- Job: lets a drummer lock and free a stand's leg with the fingers alone, often in poor light.
- It runs on an M10 x 1.5 stainless stud and presses on a steel washer, 20 mm outside and 10.5 mm bore. That washer's face is the datum.
- It must press with at least 520 N, or the leg's locking teeth can ride over each other.
- A keeper washer on the stud's end lies 26.5 mm from the datum. The knob must be able to back off by more than 1 mm before it meets it.
- It is turned at every set-up and packing, and gets knocked in the bag.
- Two are needed per stand, 800 a year.

Fingers must produce 520 N with margin, and that sets the span. Some 60 N each from thumb and finger, 25 mm out, make 3 Nm. On an M10 thread this gives about 3,000 / (0.2 x 10) = 1,500 N. Wings 62 mm across, 10 mm thick and 13 mm high offer that grip, with 6 mm rounds on their rims for the hand.

The knob is aluminium 6061-T6, turned as a mushroom; the mill then leaves two wings of its rim. No mould is needed.

It is 25 mm long, so it backs off 1.5 mm, one full turn, before the keeper stops it. The thread runs the whole length, 2.5 diameters, because aluminium threads that are turned this often wear. The 25 mm foot covers the washer. It is anodised black, with the thread masked.

CAD program (OpenSCAD, mm):

```openscad
// Wing knob.

$fn = 96;

EDGE = 0.5;
COLLAR_BLEND = 6;
KNOB_D = 25;
KNOB_L = 25;
WING_SPAN = 62;
WING_T = 10;
WING_H = 13;
WING_ROUND = 6;
LEG_STUD_D = 10;

eps = 0.01;

// Centre of the blend arc between collar and wing
blend_y = WING_T / 2 + COLLAR_BLEND;
blend_x = sqrt(pow(KNOB_D / 2 + COLLAR_BLEND, 2) - pow(blend_y, 2));

// Disc with both rims rounded
module disc() {
    r = (WING_SPAN + 1) / 2 - WING_ROUND;
    z0 = KNOB_L - WING_H;
    steps = 24;

    rotate_extrude($fn = 192)
        polygon(concat(
            [[0, z0]],
            [for (i = [0 : steps])
                let (a = -90 + 90 * i / steps)
                [r + WING_ROUND * cos(a), z0 + WING_ROUND + WING_ROUND * sin(a)]],
            [for (i = [0 : steps])
                let (a = 90 * i / steps)
                [r + WING_ROUND * cos(a), KNOB_L - WING_ROUND + WING_ROUND * sin(a)]],
            [[0, KNOB_L]]
        ));
}

module collar() {
    rotate_extrude()
        polygon([
            [0, 0],
            [KNOB_D / 2 - EDGE, 0],
            [KNOB_D / 2, EDGE],
            [KNOB_D / 2, KNOB_L],
            [0, KNOB_L]
        ]);
}

// Both wings in plan, with the blends that run into the collar
module outline() {
    hull()
        for (x = [-1, 1])
            translate([x * (WING_SPAN - WING_T) / 2, 0])
                circle(d = WING_T);

    for (mx = [0, 1], my = [0, 1])
        mirror([mx, 0])
            mirror([0, my])
                difference() {
                    polygon([[0, 0], [blend_x, 0], [blend_x, blend_y]]);
                    translate([blend_x, blend_y])
                        circle(r = COLLAR_BLEND);
                }
}

difference() {
    union() {
        collar();
        intersection() {
            disc();
            linear_extrude(KNOB_L + eps)
                outline();
        }
    }
    translate([0, 0, -eps])
        cylinder(d = LEG_STUD_D, h = KNOB_L + 2 * eps);
}
```
